The waist of our robot arm ends its turn against a sliding dog. You are designing the cradle that holds the dog's rod and takes the blow.

Datum: middle of the cradle's seat on the base; x along the rod, y towards the waist axis, z up. The seat ends at x ±94. The base has M10 threads at (±78, 2.5) and (±78, −18.5), and two Ø16 dowels standing 18 mm high at (±45, −6).

The Ø24.8 rod lies at y −11, z 41, with a Ø9 cross hole at x 148. The dog on it is 44 mm long and 38 mm high, slides 31 mm either way, and must not tip; its back is at y 13.5. Beyond it, each side has a Ø40 × 10 ring and a Ø30 × 75 tube.

A crash pushes 35 kN along the rod. Stay below z 65, where the turret turns, and between y −33 and 35; the lid that sets −33 ends at x ±125. We make 200 a year, plus spares after crashes.

The pieces on the rod need 44 + 2 × (31 + 10 + 75) = 276 mm, so that is the track between two end cheeks. I mill it from 60 mm square S355 bar, 316 mm long, open above and outwards so that dog, rings and tubes drop in before the rod goes through them.

Each cheek is 20 mm thick. The tube pushes 22 mm above the floor: 35,000 × 22 / (60 × 20² / 6) = 193 MPa, without counting the back wall's help. That stays below the 335 MPa yield of S355 bar this thick.

The 16 mm back wall stands 0.5 mm behind the dog and keeps it upright. It also stiffens the floor, which overhangs the base's seat by 64 mm at each end. Alone, the floor would reach 35,000 × 31.5 / (60 × 19² / 6) + 35,000 / (60 × 19) = 336 MPa there, just over yield; floor and wall together see about 120 MPa. The 19 mm floor sinks the M10 heads below the track.

The two dowels carry the blow at 17.5 kN each, or 87 MPa in shear. Their holes are 16.04 mm, so a new cradle slides on. A spent one lifts off only with the turret off the base: it must rise 18 mm to clear the dowels, and has 5 mm. An M8 screw through one cheek locks the rod; its head stands out to y −38, beyond the end of the lid.

The part in FreeCAD (millimetres):

```python
"""Dog cradle."""

import FreeCAD as App
import Part
from FreeCAD import Vector
from math import radians, tan

EDGE_BREAK = 0.5
DOWEL_SLIP = 0.04
CRADLE_PIN = 16
PITCH = {3: 0.5, 4: 0.7, 5: 0.8, 6: 1, 8: 1.25, 10: 1.5, 12: 1.75, 16: 2, 20: 2.5}
CLEAR = {3: 3.4, 4: 4.5, 5: 5.5, 6: 6.6, 8: 9, 10: 11, 12: 13.5, 16: 17.5, 20: 24}
DOG_AT = (0, -191, 219)
DOG_L = 44
DOG_TRAVEL = 31
DOG_ROD = 25
RING_BUFFER_L = 10
CRUSH_L = 75
CRADLE_AT, CRADLE_BAR, CRADLE_CHEEK, CRADLE_BACK, CRADLE_FLOOR = (0, -180, 178), 60, 20, 16, 19


def four(x, y):
    return [(x, y), (-x, y), (-x, -y), (x, -y)]


def row(count, pitch):
    return [(k - (count - 1) / 2) * pitch for k in range(count)]


DOG_GAP = DOG_L + 2 * (DOG_TRAVEL + RING_BUFFER_L + CRUSH_L)
CRADLE_L, ROD_AT = DOG_GAP + 2 * CRADLE_CHEEK, (DOG_AT[1] - CRADLE_AT[1], DOG_AT[2] - CRADLE_AT[2])
TRACK_BACK, ROD_SCREW_AT = CRADLE_BAR / 2 - CRADLE_BACK, (DOG_GAP + CRADLE_CHEEK) / 2

cradle = Part.makeBox(CRADLE_L, CRADLE_BAR, CRADLE_BAR, Vector(-CRADLE_L / 2, -CRADLE_BAR / 2, 0))
cradle = cradle.makeChamfer(EDGE_BREAK, cradle.Edges)

# dog's track
track = Part.makeBox(DOG_GAP, CRADLE_BAR, CRADLE_BAR - CRADLE_FLOOR,
                     Vector(-DOG_GAP / 2, TRACK_BACK - CRADLE_BAR, CRADLE_FLOOR))
track = track.makeFillet(9, [e for e in track.Edges if e.BoundBox.ZLength > 1])
cradle = cradle.cut(track)

# screws
seat = CRADLE_FLOOR - 10.5
for x, y in four(78, 10.5):
    cradle = cradle.cut(Part.makeCylinder(CLEAR[10] / 2, seat + 2, Vector(x, y - 8, -1)))
    cradle = cradle.cut(Part.makeCylinder(17 / 2, 11, Vector(x, y - 8, seat)))

# dowels
for x in row(2, 90):
    cradle = cradle.cut(Part.makeCylinder((CRADLE_PIN + DOWEL_SLIP) / 2, CRADLE_FLOOR + 2, Vector(x, -6, -1)))

# rod
for x in (-CRADLE_L / 2 - 1, CRADLE_L / 2 - CRADLE_CHEEK - 1):
    cradle = cradle.cut(Part.makeCylinder(DOG_ROD / 2, CRADLE_CHEEK + 2, Vector(x, *ROD_AT), Vector(1, 0, 0)))

# rod screw, with the way for it as far as the rod
d, thread = 8, 48
core = round(d - PITCH[d] + 0.001, 1)
depth = thread + 3 * PITCH[d]
point = core / 2 / tan(radians(70))
profile = [(0, 0), (CLEAR[d] / 2, 0), (CLEAR[d] / 2, 20), (d / 2, 20), (d / 2, thread),
           (core / 2, thread), (core / 2, depth), (0, depth + point), (0, 0)]
face = Part.Face(Part.makePolygon([Vector(ROD_SCREW_AT + r, y - CRADLE_BAR / 2, ROD_AT[1]) for r, y in profile]))
rod_screw = face.revolve(Vector(ROD_SCREW_AT, 0, ROD_AT[1]), Vector(0, 1, 0), 360)
cradle = cradle.cut(rod_screw)

result = cradle
Part.show(result)
```
